A cantilever arm has a sheet-metal cover over its drives. Along each side of the arm, something must hold the cover's lower edge clear of the moving carriage.

- The arm's side wall is flat steel and its top is the height datum. The corner between them is rounded, so the flat ends 8 below the datum. Lengths count from the arm's root face; the tip is at 2,067.
- The cover runs from 170 to 26 past the tip. Its inner face stands 25 out from the arm's side, and its lower edge 2 above the datum.
- Five M5 screws enter from outside, 12 above the datum, 430 apart and centred between 170 and the tip. They are undone for service.
- On one side, a 3 mm cable shelf joins the outer face, its top 10 below the datum.
- Load: half of a 31 kg cover, and the shelf with the drag chains and cables that it carries, about 10 kg.
- Two a machine, 120 a year.

A 25 × 50 × 2 hollow section fills the 25 mm between arm and cover exactly. Set with its middle at the arm's top, it has 25 mm beside the side wall for the weld and 25 mm standing above for the screws. Less the arm's 8 mm corner and the tube's own 4 mm corner, 13 mm lies flat on the wall. The welds run in the grooves that the corners leave above and below, so this is enough. The shelf meets it on the lower half.

The load is only about 150 N from the cover and 100 from the shelf with its chains and cables, spread over 1.9 m, so the 2 mm wall is plenty for strength but too thin for an M5 thread that is opened again and again. I drill five 7 mm holes through the outer wall only, for rivet nuts, 12 mm above the tube's centreline. The first lies 88.5 from the end.

It is S235, sawn to 1,897 and drilled in a jig. The hole pattern is symmetrical, so the same piece turned round serves the other side. The sawn ends get a 0.3 mm edge break before coating.

CAD program (CadQuery, mm):

```python
"""Edge tube.

The origin is the tube's middle, 1118.5 from the arm's root face and level with the arm's top; the outer wall faces +X.
The places of arm, cover and screws are machine coordinates: the root face is at y = -292, the arm's top at z = 1100.
"""

import cadquery as cq

RIVET_NUT = {5: (7, 10, 6), 6: (9, 12, 7)}  # hole, length as set, length of thread
EDGE_BREAK = 0.3  # large plates, panels, trays and open tube ends are brushed by hand before the coat; small plates are tumbled
ARM_TUBE = (150, 100, 4)  # w, h, wall
ARM_UNDER = 1000
ARM_TIP = -2359
ARM_TOP = ARM_UNDER + ARM_TUBE[1]
EDGE_TUBE, COVER_ROOT = (25, 50, 2), -462
COVER_SCREW_Z = 1112
COVER_SCREW_PITCH = 430


def hollow_section(tube, length):
    w, h, wall = tube
    outer = cq.Workplane("XY").box(w, length, h).edges("|Y").fillet(2 * wall)
    inner = cq.Workplane("XY").box(w - 2 * wall, length, h - 2 * wall).edges("|Y").fillet(wall)
    return outer.cut(inner)


def break_ends(tube):
    """Chamfers the sawn ends of a tube, inside and out."""
    return tube.faces("<Y or >Y").edges().chamfer(EDGE_BREAK)


EDGE_L, EDGE_MID = COVER_ROOT - ARM_TIP, (COVER_ROOT + ARM_TIP) / 2
COVER_SCREW_Y = [EDGE_MID + k * COVER_SCREW_PITCH for k in range(-2, 3)]


def make_edge_tube():
    tube = break_ends(hollow_section(EDGE_TUBE, EDGE_L))
    holes = (
        cq.Workplane("YZ")
        .pushPoints([(y - EDGE_MID, COVER_SCREW_Z - ARM_TOP) for y in COVER_SCREW_Y])
        .circle(RIVET_NUT[5][0] / 2)
        .extrude(EDGE_TUBE[0])
    )
    return tube.cut(holes)


result = make_edge_tube()
```
